- Clamps the outer ring of a ball bearing in an aluminium flange, so that it neither shifts nor creeps when the seat warms and loosens.
- Datum: the bearing's rear face, z away from it.
- Bearing: 52 mm outside; the outer ring's face reaches in to 43.4 mm. Seals and inner ring lie inside that and must run free.
- Flange: its face lies 0.2 mm below the bearing's. M3 threads at radius 29.5, from 22.5° in steps of 90°.
- Clamping force wanted: about 5 kN in all, hot or cold. The shaft adds 121 N.
- Room: a recess 72 mm across whose floor is at z = 5.5. Screw heads take 1.65 mm of that.
- Damp air, no splash. 5,000 a year.

The plate works as a stiff spring. The screws pull its rim down towards the flange while the bearing holds its inner edge up, so it dishes by 0.2 mm and keeps pressing when the parts grow at different rates. Steel S355, 2.5 mm thick, should give about 5 kN at that deflection; the force is an estimate to be tested.

The bore is 46 mm. It laps 3 mm over the bearing's outer ring and stays 1.3 mm outside the ring's inner edge, so it cannot touch the seals. The outside is 69 mm, which leaves 3.3 mm of metal beyond the 3.4 mm screw holes and 1.5 mm to the recess's wall. Plate and heads together take 4.15 of the 5.5 mm.

It is stamped. The holes come first, then bore and outline in one stroke, which leaves the plate flat. Zinc plating keeps off rust.

CAD program (CadQuery, mm):

```python
"""Bearing retainer."""

from math import cos, radians, sin
import cadquery as cq

RETAINER_ID, RETAINER_OD, RETAINER_T, RETAINER_R, RETAINER_CLEAR = 46, 69, 2.5, 29.5, 3.4


def polar(r, angle):
    return r * cos(radians(angle)), r * sin(radians(angle))


RETAINER_SCREWS = [polar(RETAINER_R, 22.5 + 90 * k) for k in range(4)]  # over the flange's threads

result = (
    cq.Workplane("XY")
    .circle(RETAINER_OD / 2)
    .circle(RETAINER_ID / 2)
    .pushPoints(RETAINER_SCREWS)
    .circle(RETAINER_CLEAR / 2)
    .extrude(RETAINER_T)
)
```
